- Joins a push link to a spring plunger, and also pulls open the slotted cup that surrounds the plunger.
- Datum: the plunger's axis. The plunger is 40.9 mm across, with a fork slot from -6.2 to +6.2 mm and a reamed 10 mm hole through both cheeks.
- The link's eye is 12 mm thick and has a lined bush of 10.02 mm bore, which must turn freely.
- The cup's wall lies between radii 20.5 and 24.9 mm. Its two slots are 10.2 mm wide, and the pin's ends must bear in both.
- A fixed guide closely surrounds the cup, so nothing may stand out of it.
- 2,000 N, with a knock at each opening; 10,000 operations.
- It goes in from the front. 1,800 a year.

With a guide close around the cup there is no room for a head or a clip, so the pin has to hold itself. I make it a plain pin with two fits. The first 30.2 mm are ground to 9.98 mm and slip through the front cheek, the link's bush and the rear cheek. The rest is 10.03 mm and is tight in the front cheek alone. The step lies at that cheek's inner face, so the bush never runs on the tight part.

At 48 mm long the pin reaches 24 mm each way: well into the cup's wall, but 0.9 mm short of its outside on the centre line and 0.5 mm at the rim of the pin's flat end. Shear is low, 1,000 N on 78 mm² or 13 MPa. What counts is wear in the bush and the knocks in the slots, so it is 42CrMo4, turned from both ends, hardened and then ground.

The model, in FreeCAD:

```python
"""Wrist pin. z runs along it from its rear end to the front; the plunger's axis crosses it at z = 24."""

import FreeCAD as App
import Part
from FreeCAD import Vector

GROUND = 0.02  # what the slipping length is ground below 10 mm
TIGHT = 0.03  # interference of a press fit, as H7/s6
PLUNGER_FORK_W = 12.4
WRIST_L = 48
WRIST_STEP = (WRIST_L + PLUNGER_FORK_W) / 2
PIN_D = 10

edge = 0.5  # chamfer at both ends
first = (PIN_D - GROUND) / 2
last = (PIN_D + TIGHT) / 2

# The half section (r, z) of the shaft
corners = [
    (0, 0),
    (first - edge, 0),
    (first, edge),
    (first, WRIST_STEP),
    (last, WRIST_STEP),
    (last, WRIST_L - edge),
    (last - edge, WRIST_L),
    (0, WRIST_L),
]
points = [Vector(r, 0, z) for r, z in corners]
profile = Part.Face(Part.makePolygon(points + points[:1]))

# it slips through the link's bush, and is tight in the plunger's front ear
pin = profile.revolve(Vector(0, 0, 0), Vector(0, 0, 1), 360)

result = pin
Part.show(result)
```
